A drone's pesticide tank is refilled every few minutes by someone in wet gloves. Design the screw lid, 20,000 a year.

Datum is the filler neck's rim, heights along its axis. The neck is 110 mm across its thread, pitch 3 mm, which runs 16 mm down from the rim. A collar on the neck begins 23 mm down. The rim's flat ring is 102 mm inside. A flat rubber gasket, 98 x 107 x 2.5 mm, goes between rim and lid and should end up 2 mm thick.

A vent cap, up to 66 mm across, is welded into the middle of the lid by a round spigot 30 mm wide and 6 mm long. It lets air in as liquid leaves, so the lid holds no vacuum. Liquid sloshes against the lid in flight, and it lies in the sun.

Polypropylene resists the liquid, and the vent cap can be welded to it. Sunlight makes the plain grade brittle, so the lid needs a UV-stabilised one. The lid is moulded with a plain skirt and its thread is chased afterwards, which saves an unscrewing core.

The skirt ends 18 mm below the rim, 5 mm short of the neck's collar, so the gasket always closes first. The thread engages over 9.5 mm, about three turns. Above it a relief lets the tool run out. The walls are about 3 mm.

Inside, a flat ring presses the gasket. From there the roof rises as a dome, 14 mm above the gasket's face, which is stiffer against sloshing than a flat disc of the same wall. Its flat top has the 30 mm hole and carries the vent cap.

For wet gloves there are twelve ribs round the skirt, standing on a 128 mm flange at its foot.

CAD program (CadQuery, mm):

```python
"""Tank lid, upright; z = 0 is the fitted gasket's upper face, 2 mm above the neck's rim."""

import math
import cadquery as cq

DRAFT = 1.5

NECK_D = 110
NECK_PITCH = 3
GASKET_T = 2
LID_WALL = 3
LID_SKIRT = 20
LID_RIBS = 12
LID_CROWN = 14
VENT_D = 30
LID_THREAD = 16


def moulded_tank_lid():
    r, core = NECK_D / 2, (NECK_D - NECK_PITCH) / 2
    lid = (
        cq.Workplane("XZ")
        .polyline([
            (r + 0.3, -LID_SKIRT), (r + 9, -LID_SKIRT), (r + 9, 2.5 - LID_SKIRT), (r + 3.5, 2.5 - LID_SKIRT),
            (r + LID_WALL, LID_WALL), (r - 7, LID_WALL), (34, LID_CROWN), (VENT_D / 2, LID_CROWN),
            (VENT_D / 2, LID_CROWN - LID_WALL), (33, LID_CROWN - LID_WALL), (r - 8, 0),
            (core - 0.1, 0), (core + 0.1, -LID_THREAD), (r + 0.2, -LID_THREAD - 1),
        ])
        .close()
        .revolve(360, (0, 0, 0), (0, 1, 0))
    )
    # (radius of the round edge, fillet)
    for edge_r, fillet in [(r + 3.5, 1), (r + LID_WALL, 3), (34, 4), (33, 2)]:
        lid = lid.edges().filter(
            lambda e: e.geomType() == "CIRCLE" and abs(e.radius() - edge_r) < 0.01
        ).fillet(fillet)

    # ribs between the skirt's flange and the top, narrowing upward
    length, width, height = 6.5, 3, LID_SKIRT - 2.5
    inset = height * math.tan(math.radians(DRAFT))
    foot = cq.Sketch().rect(length, width).vertices().fillet(1)
    head = cq.Sketch().rect(length - 2 * inset, width - 2 * inset).vertices().fillet(1 - inset)
    rib = (
        cq.Workplane("XY", origin=(0, 0, 2.5 - LID_SKIRT))
        .placeSketch(foot, head.moved(cq.Location(cq.Vector(0, 0, height))))
        .loft(ruled=True)
        .val()
    )
    ribs = (
        cq.Workplane("XY")
        .polarArray(r + 1.5 + length / 2, 15, 360, LID_RIBS)
        .eachpoint(lambda loc: rib.moved(loc))
    )
    return lid.union(ribs)


neck = cq.Workplane("XY", origin=(0, 0, -LID_SKIRT)).circle(NECK_D / 2).extrude(LID_SKIRT - GASKET_T)

result = moulded_tank_lid().cut(neck)
```
